When a linear axis looks for its end position, the slide creeps against a small buffer on the end housing. The buffer sits in a plain bore, 10 mm in diameter and 12 mm deep, in an aluminium face. The slide's flat end covers slightly less than half of the buffer's width, and must be able to push on until it rests on the housing itself. At the end of normal working travel the slide is still 23 mm from that face and should not touch the buffer. The drive can press with up to 870 N. Temperatures run from -10 to 60 °C, and 3,000 buffers are needed each year, fitted without glue or screws.

A blow on half the face would tip a short stud, so I guide the buffer over the full 12 mm of its bore and let only 3.5 mm stand out. Normal travel then ends 19.5 mm away from it.

The slide pushes it flush and then rests on the housing, so the housing takes the rest of the force. Flush means 3.5 mm off a length of 15.5 mm, or 23%. Solid rubber that fills its bore could not shorten like that, because it has nowhere to go. A core 13 mm deep, and 6.5 mm wide at its open foot, gives the wall room to bulge inward.

The body is 10.1 mm in diameter, a light press. Two 10.5 mm barbs grip at the foot.

I mould it in TPU of 85 Shore A, which is tough and soft enough for the lower barb to strip out of the mould. It is also soft enough for the drive. The wall has a section of about 47 mm² and gives the 3.5 mm over the 13 mm of the core, or 27%. At roughly 6 MPa that takes some 300 N, which leaves room below 870 N for friction in the bore and for stiffer rubber in the cold. A hard grade, such as 60 Shore D, could stop the slide short of the housing.

The part in CadQuery (millimetres):

```python
"""Buffer."""

import math
import cadquery as cq

LEAD_IN = 0.5
BUFFER_HOLE_D = 10
BUFFER_H = 3.5
BUFFER_EDGE = 0.5
BUFFER_D = BUFFER_HOLE_D + 0.1          # a light press
BUFFER_HOLE = 12
BUFFER_CORE_D, BUFFER_CORE = 6.5, 13    # room for the wall to bulge into
BUFFER_BARB_D, BUFFER_BARBS, BUFFER_BARB_L = 10.5, 2, 1.5       # barbs grip the foot of the bore
BUFFER_CREST = LEAD_IN + BUFFER_BARBS * BUFFER_BARB_L - BUFFER_HOLE
DRAFT = 1

r, foot = BUFFER_D / 2, BUFFER_CREST - BUFFER_BARBS * BUFFER_BARB_L
barbs = [point for k in range(BUFFER_BARBS) for point in ((r, foot + k * BUFFER_BARB_L), (BUFFER_BARB_D / 2, foot + (k + 1) * BUFFER_BARB_L))]
core_r, roof = BUFFER_CORE_D / 2 - BUFFER_CORE * math.tan(math.radians(DRAFT)), BUFFER_CORE - BUFFER_HOLE
buffer = (
    cq.Workplane("XZ")
    .polyline([(0, roof), (core_r, roof), (BUFFER_CORE_D / 2, -BUFFER_HOLE), (r - LEAD_IN / 2, -BUFFER_HOLE), *barbs, (r, barbs[-1][1]), (r, BUFFER_H), (0, BUFFER_H)])
    .close()
    .revolve(360, (0, 0), (0, 1))
    .edges("%CIRCLE")
    .filter(lambda e: e.Center().z > 0)
    .fillet(BUFFER_EDGE)
)

result = buffer
```
